Rear housing of a 100 W motor; it holds brake and rear bearing. Datum: front face and shaft axis, angles from +x. 20,000 a year.
- Stator ahead: 54 mm square, 10 mm corner notches with R5, lip Ø46.97 × 2.
- Four M2.5 × 40 screws at (±14, ±24), washers 0.6, need about 4 mm of thread in a flange 30.6 ahead.
- Earthing pin Ø2, 3 deep, at (23.5, 13.5).
- Brake Ø44, back at 31.2; M2.5 screws from behind, radius 19.5, at 0/120/240°.
- Bearing 19 × 6 against the brake's back; its clamp has M2 screws, radius 11.8, at 60/180/300°.
- Encoder Ø33 at 37; M1.6 screws, radius 14.6, at 0/120/240°; peg Ø1.4, radius 14.7, 30°.
- Cover: recess Ø35.3 × 1.6; M2 screws at (8.7, 24.8), (24.8, −8.7), (−8.7, −24.8).
- Wires enter at x −24.8, y 2.4 to 6; earth screw M2.5 at (−22.4, −12).
- Bearing load 48 N across, 75 N along; brake 0.9 N m.

The rotor runs true only if stator, brake and bearing share one axis. So the Ø47.00 register, the Ø44.05 brake seat and the Ø19 bearing bore are cut in one chucking. The blank is an A380 die casting, drilled and tapped from both ends.

The cavity has 1.8° of draft, and only its last 3 mm are bored to fit the brake. The rear wall is 5.8 mm thick, so a 6 mm bearing stands 0.2 mm proud and can be clamped against the brake. Six cored pockets thin that wall to 3.2 mm between ribs.

The body screws sit 4.9 mm behind the front face: 40 − 30.6 − 0.6 − 4.9 leaves 3.9 mm of thread. Their pockets are open at the corners and leave about 2 mm of wall to the cavity.

A ring on the rear face, Ø35.2 outside and Ø33.2 inside, pilots the cover and the encoder. The brake's screw heads are sunk 2.7 mm so that the cover can lie over them. A groove inside leads the wires, and the earth screw has a milled seat.

The part in build123d (millimetres):

```python
"""Rear housing."""

import math
from functools import cache
from build123d import *

SQUARE, FLAT, NOTCH_R, CORNER_R = 54, 34, 5, 2
BODY_SCREWS = [(x, y) for x in (-14, 14) for y in (-24, 24)]
M25_CLEAR = 2.9
EARTH_PIN_AT = (23.5, 13.5)
EARTH_PIN_D = 2
EARTH_PIN_HOLE_L = 3.8
STOCK = 0.4
LEAD_IN, TAP_RUNOUT = 0.3, 1.2
LIP_D = 46.97
LIP_H = 2
REAR_BEARING = (8, 19, 6, 11.5)
HOUSING_L, SCREW_SEAT, SCREW_POCKET_R, HOUSING_DRAFT = 37, 4.9, 2.7, 0.7
BEARING_NIP = 0.2  # the rear bearing stands proud of its seat, so that the retainer clamps a ring of 5.88 to 6 against the yoke
WALL = REAR_BEARING[2] - BEARING_NIP
CAVITY_D, CAVITY_DRAFT, YOKE_SEAT_D, YOKE_SEAT_L = 46.2, 1.8, 44.05, 3
HOUSING_REGISTER_D, HOUSING_REGISTER_L = LIP_D + 0.03, LIP_H + 0.3
WALL_POCKET = dict(r0=12.6, r1=20.4, rib=5.4, depth=3)
RING_OD, RING_ID, RING_H = 35.2, 33.2, 1.5  # pilots the cover and the encoder base
GROOVE_X, GROOVE_Y = -25.5, (-3, 7.8)  # way of the brake and earth wires
EARTH_AT, EARTH_R, EARTH_DEPTH = (-22.4, -12), 3.2, 6.3  # a milled seat
YOKE_SCREW_SINK, YOKE_SCREW_SINK_D, HOUSING_THREAD_L = 2.7, 4.8, 5.5
RETAINER_R = 11.8
POST_R = 19.5
POST_ANGLES = [0, 120, 240]
ENCODER_SCREW_R = 14.6
PEG_ANGLES = (30, 210)
PEG_R = 14.7
PEG_HOLE = 1.5
PEG_L = 1.2
COVER_SCREWS = [(8.7, 24.8), (24.8, -8.7), (-8.7, -24.8)]
UP = (Align.CENTER, Align.CENTER, Align.MIN)
DOWN = (Align.CENTER, Align.CENTER, Align.MAX)
CUT = Mode.SUBTRACT


def tan(degrees):
    return math.tan(math.radians(degrees))


def polar(r, degrees):
    return r * math.cos(math.radians(degrees)), r * math.sin(math.radians(degrees))


def level(z):
    return Plane.XY.offset(z)


def ring_sketch(outer, inner):
    with BuildSketch(mode=Mode.PRIVATE) as sketch:
        Circle(outer / 2)
        Circle(inner / 2, mode=CUT)
    return sketch.sketch


def body_outline(inset=0.0):
    """The square with its four notches, which let a key reach the mounting screws."""
    with BuildSketch(mode=Mode.PRIVATE) as sketch:
        Rectangle(SQUARE - 2 * inset, FLAT - 2 * inset)
        Rectangle(FLAT - 2 * inset, SQUARE - 2 * inset)
        by_reach = sketch.vertices().sort_by(lambda v: math.hypot(v.X, v.Y))
        fillet(by_reach[4:], CORNER_R - inset)
        fillet(sketch.vertices().sort_by(lambda v: math.hypot(v.X, v.Y))[:4], NOTCH_R + inset)
    return sketch.sketch


def body_piece(z0, z1, draft, inset=0.0):
    """A length of that section, which leans in by the draft from z0 to z1."""
    with BuildPart(mode=Mode.PRIVATE) as part:
        loft([level(z0) * body_outline(inset), level(z1) * body_outline(inset + abs(z1 - z0) * tan(draft))], ruled=True)
    return part.part


def turned(profile):
    """A solid of revolution from (diameter, z) corners."""
    with BuildPart(mode=Mode.PRIVATE) as part:
        with BuildSketch(Plane.XZ):
            with BuildLine():
                Polyline([(d / 2, z) for d, z in profile], close=True)
            make_face()
        revolve(axis=Axis.Z)
    return part.part


def drilled(d, depth, point=118):
    """The room of a blind hole that runs down from z = 0 and ends in the drill's point."""
    return turned([(0, 0), (d, 0), (d, -depth), (0, -depth - d / 2 / tan(point / 2))])


def tap_drill(d):
    return {1.6: 1.25, 2: 1.6, 2.5: 2.05}[d]


def tapped(d, thread):
    """The room of a blind tapped hole that runs down from z = 0."""
    core, depth = tap_drill(d), thread + TAP_RUNOUT
    return turned([(0, 0), (d, 0), (d, -thread), (core, -thread), (core, -depth), (0, -depth - core / 2 / tan(59))])


def sector_pocket(r0, r1, rib, depth):
    """One of six cored pockets between ribs; it opens at z = 0 and runs up."""
    with BuildPart(mode=Mode.PRIVATE) as part:
        for z in (0, depth):
            lean = z * tan(5)
            with BuildSketch(level(z)) as sketch:
                add(ring_sketch(2 * (r1 - lean), 2 * (r0 + lean)))
                apex = Vector(rib + 2 * lean, 0)
                Polygon(apex, apex + polar(60, -30), apex + polar(60, 30), align=None, mode=Mode.INTERSECT)
                fillet(sketch.vertices(), 1.8 - lean)
        loft(ruled=True)
        fillet(part.edges().group_by(Axis.Z)[-1], 0.9)
    return part.part


def earth_seat(stock=0.0):
    with BuildSketch(mode=Mode.PRIVATE) as sketch:
        with Locations((EARTH_AT[0], EARTH_AT[1] / 2)):
            SlotCenterToCenter(-EARTH_AT[1], 2 * (EARTH_R - stock), rotation=90)
    return sketch.sketch


ENCODER_SCREWS = [polar(ENCODER_SCREW_R, a) for a in POST_ANGLES]
PEGS = [polar(PEG_R, a) for a in PEG_ANGLES]


@cache
def housing_casting():
    floor, top = HOUSING_L - WALL, HOUSING_L + STOCK
    step = floor - YOKE_SEAT_L
    with BuildPart(mode=Mode.PRIVATE) as part:
        add(body_piece(SCREW_SEAT, top, HOUSING_DRAFT))
        add(body_piece(SCREW_SEAT, -STOCK, 2 * HOUSING_DRAFT))
        add(turned([(RING_ID - 2 * STOCK - 0.3, top), (RING_OD + 2 * STOCK + 0.3, top), (RING_OD + 2 * STOCK, top + RING_H), (RING_ID - 2 * STOCK, top + RING_H)]))
        for x, y in BODY_SCREWS:
            with BuildSketch(level(SCREW_SEAT)):
                with Locations((x + math.copysign(6 - SCREW_POCKET_R, x), y + math.copysign(6 - SCREW_POCKET_R, y))):
                    RectangleRounded(12, 12, SCREW_POCKET_R)
            extrude(amount=HOUSING_L, taper=-HOUSING_DRAFT, mode=CUT)
        seat, bore = YOKE_SEAT_D - 2 * STOCK, REAR_BEARING[1] - 2 * STOCK
        add(turned([(0, -STOCK), (CAVITY_D, -STOCK), (CAVITY_D - 2 * (step + STOCK) * tan(CAVITY_DRAFT), step), (seat, step), (seat - 0.3, floor - STOCK),
                    (bore, floor - STOCK), (bore - 0.8, top), (0, top)]), mode=CUT)
        with Locations((0, 0, floor - STOCK)), PolarLocations(0, 6, 30):
            add(sector_pocket(**WALL_POCKET), mode=CUT)
        with BuildSketch(level(-STOCK)):
            with Locations((GROOVE_X, GROOVE_Y[0])):
                RectangleRounded(8, GROOVE_Y[1] - GROOVE_Y[0], 1.5, align=Align.MIN)
        extrude(amount=step - 4, taper=CAVITY_DRAFT, mode=CUT)
        extrude(level(-STOCK) * earth_seat(STOCK / 2), EARTH_DEPTH, taper=4, mode=CUT)
    return part.part


floor, bore, ring = HOUSING_L - WALL, REAR_BEARING[1], HOUSING_L + RING_H
with BuildPart() as part:
    add(housing_casting())
    add(turned([(0, -2), (80, -2), (80, 0), (HOUSING_REGISTER_D + 2 * LEAD_IN, 0), (HOUSING_REGISTER_D, LEAD_IN), (HOUSING_REGISTER_D, HOUSING_REGISTER_L),
                (YOKE_SEAT_D, HOUSING_REGISTER_L), (YOKE_SEAT_D, floor), (bore, floor), (bore, HOUSING_L - LEAD_IN), (bore + 2 * LEAD_IN, HOUSING_L),
                (RING_ID, HOUSING_L), (RING_ID, ring - LEAD_IN), (RING_ID + 2 * LEAD_IN, ring), (RING_OD - 2 * LEAD_IN, ring), (RING_OD, ring - LEAD_IN),
                (RING_OD, HOUSING_L), (80, HOUSING_L), (80, ring + 2), (0, ring + 2)]), mode=CUT)
    with Locations(BODY_SCREWS):
        Cylinder(M25_CLEAR / 2, SCREW_SEAT, align=UP, mode=CUT)
    with Locations((0, 0, HOUSING_L)):
        with Locations([polar(POST_R, a) for a in POST_ANGLES]):
            Cylinder(M25_CLEAR / 2, WALL, align=DOWN, mode=CUT)
            Cylinder(YOKE_SCREW_SINK_D / 2, 2 * YOKE_SCREW_SINK, mode=CUT)
        with Locations([polar(RETAINER_R, a + 60) for a in POST_ANGLES]):
            Cylinder(2 / 2, WALL, align=DOWN, mode=CUT)
        with Locations(ENCODER_SCREWS):
            Cylinder(1.6 / 2, WALL, align=DOWN, mode=CUT)
        with Locations(PEGS[0]):
            add(drilled(PEG_HOLE, PEG_L + LEAD_IN), mode=CUT)
        with Locations(COVER_SCREWS):
            add(tapped(2, HOUSING_THREAD_L), mode=CUT)
    extrude(earth_seat(), EARTH_DEPTH, mode=CUT)
    with Locations(Location((*EARTH_AT, EARTH_DEPTH), (180, 0, 0))):
        add(tapped(2.5, HOUSING_THREAD_L), mode=CUT)
    with Locations(Location((*EARTH_PIN_AT, 0), (180, 0, 0))):
        add(drilled(EARTH_PIN_D, EARTH_PIN_HOLE_L), mode=CUT)

result = part.part
```
